- Gives a pipe end a left-hand thread, so that a turnbuckle can tighten a truss of a sheet metal folder.
- The pipe is steel, 26.9 mm outside and 21.7 mm inside. It ends 22 mm from the turnbuckle's middle, and the plug becomes a permanent part of it.
- The turnbuckle has an M16 left-hand stem that ends 46 mm from its middle. Its hexagon ends 6 mm from the middle and needs room for a spanner.
- In use the stem moves in by less than 1 mm.
- Where the truss serves as a handle, a sideways pull bends the joint with 27 N m.
- Yearly need: 600, for machines kept in damp containers.

The pipe's 21.7 mm bore is too wide for an M16 thread, so a solid plug carries it. The plug is welded to the pipe, which is why it is mild steel S235. It is turned from bar and cut with a left-hand tap.

In a damp container bare mild steel rusts, and a rusted thread seizes on the stem. So the thread is coated with copper paste before the turnbuckle goes in, which is before the pipes are welded into the truss. Plain grease could burn out in that welding, as one of the pipes gets a gusset over the spigot's inner end. Afterwards any paste on the outside is wiped off, and the plug is painted together with its pipe, with the turnbuckle masked.

The spigot is 21.4 mm in diameter and 30 mm long. It slides into the pipe with 0.3 mm of play, helped by a 0.8 mm chamfer, and keeps the thread in line with the pipe.

A 4 mm collar of the pipe's own diameter stops it at the right depth and gives the weld an edge to run round. It leaves 12 mm to the turnbuckle's hexagon for the spanner.

The thread runs right through, 34 mm, so the stem engages over 28 mm and can still move inward. The thinnest section is the spigot, with 2.7 mm round the thread. Even without the pipe's help, 27 N m gives it only about 40 MPa.

The model, in OpenSCAD:

```openscad
// Left hand plug. z = 0 is the pipe's end, and +z runs into the pipe; the turnbuckle's middle lies at z = -22.
// Mild steel S235, painted with its pipe; copper paste in the thread.

$fn = 96;

PIPE = [26.9, 2.6];
ADJUSTER_THREAD = 16;
PLUG_D = 21.4;
PLUG_LENGTH = 30;
PLUG_COLLAR = 4;
PLUG_CHAMFER = 0.8;

module plug() {
    bore_r = ADJUSTER_THREAD / 2;
    plug_r = PLUG_D / 2;
    collar_r = PIPE[0] / 2;

    rotate_extrude()
        polygon([
            [bore_r, -PLUG_COLLAR],
            [collar_r - PLUG_CHAMFER, -PLUG_COLLAR],
            [collar_r, -PLUG_COLLAR + PLUG_CHAMFER],
            [collar_r, 0],
            [plug_r, 0],
            [plug_r, PLUG_LENGTH - PLUG_CHAMFER],
            [plug_r - PLUG_CHAMFER, PLUG_LENGTH],
            [bore_r, PLUG_LENGTH]
        ]);
}

plug();
```
